Coils are wound directly on the twelve teeth of a motor core. This piece covers one end of the core and shapes the end turns. Heights are from the core's end face.

- Core: bore 54, outside 94.9; teeth 7.5 wide; slots from 28.8 to 42 mm radius, with a 2.6 mm mouth.
- Slot liners, 0.5 thick, stand out 3 mm.
- Each coil has 25 turns of two 0.8 mm wires, lies between 29.8 and 41 mm radius, and pulls inward while it is wound.
- A rotor 52.8 mm across passes through at assembly.
- The surrounding tube has a 93 mm bore in front of the core, and 95 mm round the core and behind it.
- 230 V, class H, varnished and baked.

3,000 a year, the same piece for both ends.

Wire bent over a bare tooth would crush the liner's end. So each tooth gets a half-round crown of 3.65 mm radius, centred 3.5 mm up, and the wire turns just beyond the liner.

The shape is too fine to machine twelve times over, so it is moulded. PPS-GF40 takes class H heat and stays stiff under the winding pull. Everything draws straight off the flat underside, which makes a plain two-plate mould possible. The crowns are hollow underneath, leaving walls of about 1.5 to 2 mm that cool evenly.

The 1.5 mm base plate repeats the core's slots. A guard on each tooth, 10.5 mm high, keeps the inner turns out of the rotor's way, and the 55 mm bore stays behind the core's own. A round fence at 43 mm radius holds the outer turns back from the tube.

The model, in build123d:

```python
"""End insulator."""

import math
from build123d import *

DRAFT = 1
SLOPE = math.tan(math.radians(DRAFT))
STACK_BORE = 54
SLOTS, TOOTH_W = 12, 7.5
SLOT_PITCH = 360 / SLOTS
SLOT_TOP, SLOT_FLOOR, SLOT_MOUTH, SLOT_R = 28.8, 42, 2.6, 1
LINER_T, LINER_OVER = 0.5, 3
INSULATOR_T, INSULATOR_D, INSULATOR_BORE = 1.5, 90, 55
FENCE_BORE, FENCE_H, GUARD_R, GUARD_W = 86, 9, 28.4, 7.4
CROWN_STEP = 0.1
CROWN_AXIS = LINER_OVER + LINER_T  # over the stack, so that the wire turns beyond the liner's end


def half_section(points):
    """A closed outline of (radius, z) points, to revolve about Z."""
    with BuildSketch(Plane.XZ) as section:
        Polygon(*points, align=None)
    return section.sketch


def slot_flank(along, inset=0):
    """Half the slot's width at a distance from the axis; the teeth have parallel sides."""
    half = math.radians(SLOT_PITCH / 2)
    return along * math.tan(half) - (TOOTH_W / 2 + inset) / math.cos(half)


def slot_outline():
    """One slot along +X, from inside the bore and back: x, y, corner radius."""
    side = [(STACK_BORE / 2 - 1, SLOT_MOUTH / 2, 0), (SLOT_TOP, SLOT_MOUTH / 2, 0), (SLOT_TOP, slot_flank(SLOT_TOP), 0), (SLOT_FLOOR, slot_flank(SLOT_FLOOR), SLOT_R)]
    return [(x, -y, r) for x, y, r in side] + side[::-1]


def slotted_ring(outside, bore):
    with BuildSketch() as slot:
        Polygon(*[(x, y) for x, y, _ in slot_outline()], align=None)
        fillet(slot.vertices().group_by(Axis.X)[-1], SLOT_R)
    with BuildSketch() as ring:
        Circle(outside / 2)
        Circle(bore / 2, mode=Mode.SUBTRACT)
        with PolarLocations(0, SLOTS, SLOT_PITCH / 2):
            add(slot.sketch, mode=Mode.SUBTRACT)
    return ring.sketch


def insulator_coring():
    """The hollow under one crown."""
    with BuildPart() as coring:
        with BuildSketch(Plane.YZ.offset(GUARD_R + INSULATOR_T / 2)):
            Trapezoid(TOOTH_W - 2 * INSULATOR_T, CROWN_AXIS + INSULATOR_T, 83, align=(Align.CENTER, Align.MIN))
        extrude(amount=FENCE_BORE / 2 - GUARD_R - INSULATOR_T)
    return coring.part


guard, fence = GUARD_R, FENCE_BORE / 2
lean, height = FENCE_H * SLOPE, INSULATOR_T + FENCE_H
with BuildPart() as tooth:
    # A raised half-round crown for the wire, and a guard that keeps it out of the bore
    with BuildSketch(Plane.YZ.offset(guard)):
        with Locations((0, CROWN_AXIS)):
            Circle(TOOTH_W / 2 - CROWN_STEP)
            Rectangle(TOOTH_W, TOOTH_W, align=(Align.CENTER, Align.MAX), mode=Mode.SUBTRACT)
            Trapezoid(TOOTH_W - CROWN_STEP, CROWN_AXIS - INSULATOR_T, 90 - math.degrees(math.atan2(CROWN_STEP / 2, CROWN_AXIS - INSULATOR_T)), align=(Align.CENTER, Align.MAX))
    extrude(amount=fence + INSULATOR_T / 2 - guard)
    with BuildSketch():
        with Locations((guard, 0)):
            Rectangle(INSULATOR_T, GUARD_W)
    extrude(amount=height, taper=DRAFT)
coring = insulator_coring()
with BuildPart() as insulator:
    extrude(slotted_ring(INSULATOR_D, INSULATOR_BORE), INSULATOR_T)
    revolve(half_section([(fence, INSULATOR_T), (fence + INSULATOR_T, INSULATOR_T), (fence + INSULATOR_T - lean, height), (fence + lean, height)]), Axis.Z)
    with PolarLocations(0, SLOTS):
        add(tooth.part)
        add(coring, mode=Mode.SUBTRACT)

result = insulator.part
```
